On the crank of a small hand-turned automaton, an acetal pinion would rub on the flange of an acetal bush. Design the piece that goes between them.

The axle steps down from a 4.35 mm journal to a 3.53 mm spigot. With the end play shared equally, that step stands 0.15 mm proud of the bush's flange. The flange is 9 mm across, and its bore opens to 4.8 mm at the face. The pinion is pressed along the spigot until your piece stops it against the step. Its solid core is 6.8 mm across inside the teeth.

It turns with the crank at about 60 rpm, dry, and sees only the light sideways push of a hand. Quantity: 60 a year.

Acetal rubs poorly on acetal, so the piece is brass: a flat ring cut by laser from 0.3 mm shim and tumbled to take off the burr.

The bore is 3.75 mm. That passes freely over the 3.53 mm spigot even with a laser-cut edge, yet is smaller than the 4.35 mm journal. The ring can shift sideways by 0.11 mm and still keeps at least 0.19 mm of the step under it all round.

The outside is 7 mm, which backs the pinion's 6.8 mm core. On the bush it leaves a running band from 4.8 to 7 mm, 1.1 mm wide, and stays inside the 9 mm flange.

CAD program (FreeCAD, mm):

```python
"""Thrust washer."""

import FreeCAD as App
import Part
from FreeCAD import Vector

SHIM_RUN = 0.25  # spigot in a laser-cut washer
THRUST_D, THRUST_T = 7, 0.3
SPIGOT_D = 3.5  # nominal; turned to 3.53 for the pinion's press fit

bore = SPIGOT_D + SHIM_RUN

washer = Part.makeCylinder(THRUST_D / 2, THRUST_T)
hole = Part.makeCylinder(bore / 2, THRUST_T + 2, Vector(0, 0, -1))

result = washer.cut(hole)
Part.show(result)
```
